Between a motor and the next shaft of a cat toy's greased gearbox, this piece slows the motion three times and passes it on at another level. It runs free on a fixed 2 mm steel pin, between a seat (the datum) and a cover 7.4 mm above it. An acetal pinion with 12 teeth drives it from 14.4 mm away, with its teeth from 0 to 5 mm up, turning at 4300 rpm and giving 3 mN m at stall; it drives an acetal wheel with 42 teeth 16.2 mm away, at 4.0 to 6.8 mm up, below which that shaft carries a pinion 8.7 mm across. All teeth are module 0.6 at 20°, the driving pinion shifted +0.3 and the driven wheel −0.3; 60,000 a year.

Two levels and two meshes make this a wheel and a pinion in one moulding, which also saves fixing one to the other. Both neighbours are acetal, so I choose PA6: unlike plastics wear less on each other.

The wheel has 36 teeth and is 22.5 mm across the tips. It stands from 0.2 to 3.0 mm, inside the driving pinion's length and 1 mm below the driven wheel. Beside the next shaft's pinion 16.2 − 11.25 − 4.35 = 0.6 mm stays free. The upper 4 mm is a pinion with 12 teeth, shifted +0.3 against undercut.

At motor stall the piece carries 3 x 3 = 9 mN m, or 9 / 3.6 = 2.5 N on a pinion tooth. Over the 2.8 mm that mesh, this bends the tooth to about 9 MPa at its root, which is little for PA6.

The bore is 2.15 mm, free on the pin for grease. The hub is 7 mm high, which leaves 0.4 mm of end play, and it alone touches the seat, so the wheel's face doesn't drag.

The part in build123d (millimetres):

```python
"""First gear."""

import math
from build123d import *

MODULE, SHIFT, BACKLASH, PRESSURE = 0.6, 0.3, 0.12, 20
PINION = 12
FIRST = 36
GEAR_T = 2.8
GEAR_H = 7
PIN_BOSS = 4
PIN_FREE = 2.15
UP = (Align.CENTER, Align.CENTER, Align.MIN)
CUT = Mode.SUBTRACT


def tan(degrees):
    return math.tan(math.radians(degrees))


def polar(length, degrees):
    return Vector(length, 0).rotate(Axis.Z, degrees)


def prism(outline, z0, z1, draft=0, mode=Mode.ADD):
    """The outline stands at z0 and narrows towards z1."""
    face, way = outline.face(), Vector(0, 0, abs(z1 - z0))
    face = face if face.normal_at().Z > 0 else -face
    solid = Solid.extrude_taper(face, way, draft) if draft else Solid.extrude(face, way)
    add((solid if z1 > z0 else solid.mirror(Plane.XY)).moved(Location((0, 0, z0))), mode=mode)


def pillar(d, z0, z1, draft=0, mode=Mode.ADD):
    """A boss or hole that is d across at z0 and narrows towards z1."""
    height = abs(z1 - z0)
    with Locations(Location((0, 0, z0), (0 if z1 > z0 else 180, 0, 0))):
        if draft:
            Cone(d / 2, d / 2 - height * tan(draft), height, align=UP, mode=mode)
        else:
            Cylinder(d / 2, height, align=UP, mode=mode)


def lead_in(d, z, way, size=0.3):
    """Chamfers the mouth of a hole that runs from z upward (1) or downward (-1)."""
    pillar(d + 2 * size, z, z + way * (size + 0.1), 45, CUT)


def gear(teeth):
    """Involute teeth. A wheel has a tooth towards -y, a pinion a gap towards +y."""
    shift, addendum, first = (SHIFT, 0.95, 90 + 180 / teeth) if teeth == PINION else (-SHIFT, 1.05, -90)
    pitch = MODULE * teeth / 2
    base = pitch * math.cos(math.radians(PRESSURE))
    tip, root = pitch + MODULE * (addendum + shift), pitch - MODULE * (1.4 - shift)
    involute = lambda r: math.tan(a := math.acos(min(base / r, 1))) - a
    thick = MODULE * (math.pi / 2 + 2 * shift * tan(PRESSURE)) - BACKLASH * (0.3 if teeth == PINION else 0.7)
    half = lambda r: math.degrees(thick / (2 * pitch) + involute(pitch) - involute(r))
    radii = (root, (max(root, base) + tip) / 2, tip)
    edges = []
    for n in range(teeth):
        angle = first + n * 360 / teeth
        rising, falling = ([polar(r, angle + side * half(r)) for r in radii] for side in (-1, 1))
        edges += [Edge.make_three_point_arc(*rising), Edge.make_line(rising[2], falling[2]), Edge.make_three_point_arc(*falling[::-1]),
                  Edge.make_line(falling[0], polar(root, angle + 360 / teeth - half(root)))]
    return Face(Wire(edges))


teeth = FIRST
wheel_z = 0.2
pinion_z = GEAR_T + 0.2

with BuildPart() as wheel:
    prism(gear(teeth), wheel_z, wheel_z + GEAR_T)
    prism(gear(PINION), pinion_z, pinion_z + GEAR_H - GEAR_T - 0.2)
    pillar(PIN_BOSS + 0.6, 0, GEAR_H)
    pillar(PIN_FREE, 0, GEAR_H, mode=CUT)
    lead_in(PIN_FREE, 0, 1)

result = wheel.part
```
